This is the part of a chuck finger that touches the work: it hooks over a disc's rim and pulls it down. Heights are from the chuck's face; lengths are inward from the holding screw's axis.

- Holder: T-slot, 18.4 mm wide from height 64.5 to 74.02, 12.7 mm wide above; it ends 19 mm inward. Over the last 8 mm its lips open by up to 0.1 mm, to keep the load off their ends, so they bear only as far as 11 mm inward.
- One M8 screw with a 15 mm washer, seated at height 82.
- Work: clamped surface at height 69, load centre 37 mm inward, rim 12 mm outward of the hook's end. The load centre must be adjustable 8 mm further in, and the rim moves with it.
- Load up to 9.9 kN, forward, or 9.5 kN with the work 8 mm further in, at each of 80,000 cycles a year.
- Slim at the work, to leave the face free for turning.
- Chips and coolant; replaceable from the front.
- One per chuck, 120 a year.

The hook is a cantilever, so its depth and toughness matter most. I mill it from 42CrMo4 and harden and temper it tough rather than glass-hard.

A T-shaped slide, 18 mm wide at the foot and 12.5 mm at the stem, lets the holder's lips share the load with the screw. A 27 mm slot gives 9.5 mm of setting each way.

Toward the work the tip narrows to a claw 14 mm long, 8 mm wide and 8 mm deep, with blended roots. Its underside is at height 69, on the work. From 19 mm inward to 19 mm outward the foot deepens to 64.5, since the slot weakens the tip there and the rim stays clear.

Set 8 mm in, the section where the holder's lips begin to bear, 11 mm inward, takes 9.5 kN × 34 mm = 323 N·m. Beside the slot that is about 1,200 MPa at the front face. 42CrMo4 in its usual temper yields at about 900 MPa, so the tip must be tempered to about 45 HRC, where it yields near 1,300 MPa. The front face is compressed; cracks start at the back face, hidden in the holder, where the tension is about 820 MPa. The stress is still very high for repeated load, so the tip is planned as a wear part. A crack can run through in a few thousand clampings, and a month has about 6,700, so the tip must be taken out every week, its back checked with penetrant dye, and scrapped at the first crack: if it breaks, the work comes loose.

The part in FreeCAD (millimetres):

```python
"""Long tip."""

import math

import FreeCAD as App
import Part
from FreeCAD import Vector

BREAK = 0.5  # radius in the corner between foot and stem
BODY_R = 127
TIP_W, TIP_FOOT_W, TIP_BACK, TIP_FOOT_Z, TIP_Z, TIP_OUT, TIP_TRAVEL = 12.5, 18, 69, 74, 82, 19, 9.5
TIP_SLOT_W = 8.2
SOLE_Z = 64.5
LONG_SOLE_IN = -19
SOLE_ROOT = 3
LONG_TIP_IN = -44
CLAW_L, CLAW_W, CLAW_Z, CLAW_CORNER, CLAW_BLEND = 14, 8, 77, 2, 3


def outline(corners, fillets):
    """A face through the corners; fillets map a square corner's number to its radius."""
    edges = []
    for k, corner in enumerate(corners):
        following = (k + 1) % len(corners)
        back = (corners[k - 1] - corner).normalize()
        ahead = (corners[following] - corner).normalize()
        r = fillets.get(k, 0)
        end = corner + ahead * r
        if r:
            middle = corner + (back + ahead) * (r * (1 - math.sqrt(0.5)))
            edges.append(Part.Arc(corner + back * r, middle, end).toShape())
        start = corners[following] - ahead * fillets.get(following, 0)
        if end.distanceToPoint(start) > 1e-6:
            edges.append(Part.LineSegment(end, start).toShape())
    return Part.Face(Part.Wire(edges))


def tip_slot():
    """Its ends meet the M8 screw at the ends of the tip's travel."""
    r = TIP_SLOT_W / 2
    tip = (2 * TIP_TRAVEL + 8) / 2
    y = tip - r
    return Part.Face(Part.Wire([
        Part.LineSegment(Vector(r, -y, 0), Vector(r, y, 0)).toShape(),
        Part.Arc(Vector(r, y, 0), Vector(0, tip, 0), Vector(-r, y, 0)).toShape(),
        Part.LineSegment(Vector(-r, y, 0), Vector(-r, -y, 0)).toShape(),
        Part.Arc(Vector(-r, -y, 0), Vector(0, -tip, 0), Vector(r, -y, 0)).toShape(),
    ]))


inner = LONG_TIP_IN
sole = LONG_SOLE_IN

shoulder = inner + CLAW_L
foot = [(shoulder, TIP_BACK), (sole, TIP_BACK), (sole, SOLE_Z), (TIP_OUT, SOLE_Z), (TIP_OUT, TIP_FOOT_Z), (shoulder, TIP_FOOT_Z)]
part = outline([Vector(-TIP_FOOT_W / 2, y, z) for y, z in foot], {1: SOLE_ROOT}).extrude(Vector(TIP_FOOT_W, 0, 0))
stem = Part.makeBox(TIP_FOOT_W, TIP_OUT - shoulder, TIP_Z - TIP_BACK, Vector(-TIP_FOOT_W / 2, shoulder, TIP_BACK))
part = part.fuse(stem).removeSplitter()
for side in (-1, 1):
    flank = Part.makeBox(TIP_W, 2 * BODY_R, TIP_W, Vector(side * TIP_W - TIP_W / 2, -BODY_R, TIP_FOOT_Z))
    flank = flank.makeFillet(BREAK, [e for e in flank.Edges if e.BoundBox.YLength > BODY_R])
    part = part.cut(flank)

neck = (TIP_W - CLAW_W) / 2
claw = [
    (-TIP_W / 2, shoulder), (-CLAW_W / 2, shoulder), (-CLAW_W / 2, inner),
    (CLAW_W / 2, inner), (CLAW_W / 2, shoulder), (TIP_W / 2, shoulder),
]
claw = outline([Vector(x, y, TIP_BACK) for x, y in claw], {1: neck, 2: CLAW_CORNER, 3: CLAW_CORNER, 4: neck})
part = part.fuse(claw.extrude(Vector(0, 0, TIP_Z - TIP_BACK))).removeSplitter()

step = [(inner - 1, CLAW_Z), (shoulder, CLAW_Z), (shoulder, TIP_Z + 1), (inner - 1, TIP_Z + 1)]
part = part.cut(outline([Vector(-TIP_W, y, z) for y, z in step], {1: CLAW_BLEND}).extrude(Vector(2 * TIP_W, 0, 0)))
part = part.cut(tip_slot().extrude(Vector(0, 0, TIP_Z)))

result = part.removeSplitter()
Part.show(result)
```
